Robot joints need an end stop that is sacrificed in a runaway. Your piece stands between a cast seat and a bonded polyurethane pad, 56 by 32 mm and 8 mm thick on a steel back. The pad's front face must lie 36 mm above the seat. The seat has two M6 threads, 28 mm apart on the pad's long centreline; their screw heads are 10 mm across and 6 mm high. The pad and its steel back have an 11 mm hole over each screw, which lets the key and the head through.

In normal work the drive can lean on the stop with 63 kN, and nothing may yield. In a runaway up to 2.3 kJ arrives. Pad, friction and the arm's own spring take part of it, and your piece should take at least 1.3 kJ at a steady force. A fitter then replaces it with an Allen key. Seven go on each robot, 2,800 a year.

The piece must be stiff at 63 kN and then fold without tearing, so I choose soft, ductile 5052-H32, milled from plate in two set-ups.

Pad and seat leave 28 mm of height. I make the block an open box of 56 by 32 mm with 3 mm walls, a 3 mm web across the middle and a 4 mm floor. The walls have about 560 mm² of section, so 63 kN gives 112 MPa, well under a yield of about 190.

Each of the two cells holds one screw head on the floor. The heads lie below the stroke: 28 − 4 − 6 leaves 18 mm, of which I count on 17. At an estimated folding force of 88 kN that takes 1.5 kJ. The folded walls need room too: 560 mm² by 24 mm is 13,400 mm³ of metal, which in the last 7 mm of height would cover 1,920 mm², more than the block's own 56 by 32 mm. Some folds must therefore bulge outward, and one that falls inward can land on a screw head and end the stroke early. A press test must confirm the wall thickness. It must also show at least 15 mm of stroke at 88 kN, which 1.3 kJ needs, and that the key still reaches both heads afterwards.

The model, in CadQuery:

```python
"""Crush block."""

import cadquery as cq

length, width, height, wall, corner = 56, 32, 28, 3, 4  # a block of two open cells on a floor
CRUSH_FLOOR = 4
BUFFER_AT = [(-14, 0), (14, 0)]
CLEAR = 6.6

cell_length = length / 2 - 1.5 * wall
cell_width = width - 2 * wall
cell_x = (wall / 2 + length / 2 - wall) / 2

cells = (
    cq.Workplane("XY")
    .workplane(offset=CRUSH_FLOOR)
    .pushPoints([(cell_x, 0), (-cell_x, 0)])
    .rect(cell_length, cell_width)
    .extrude(height)
    .edges("|Z")
    .fillet(corner + 0.5)
)

block = (
    cq.Workplane("XY")
    .rect(length, width)
    .extrude(height)
    .edges("|Z")
    .fillet(corner + wall)
    .cut(cells)
)

# the screws' heads lie under the whole stroke
block = (
    block.faces("<Z")
    .workplane(origin=(0, 0, 0))
    .pushPoints(BUFFER_AT)
    .hole(CLEAR)
)

result = block
```
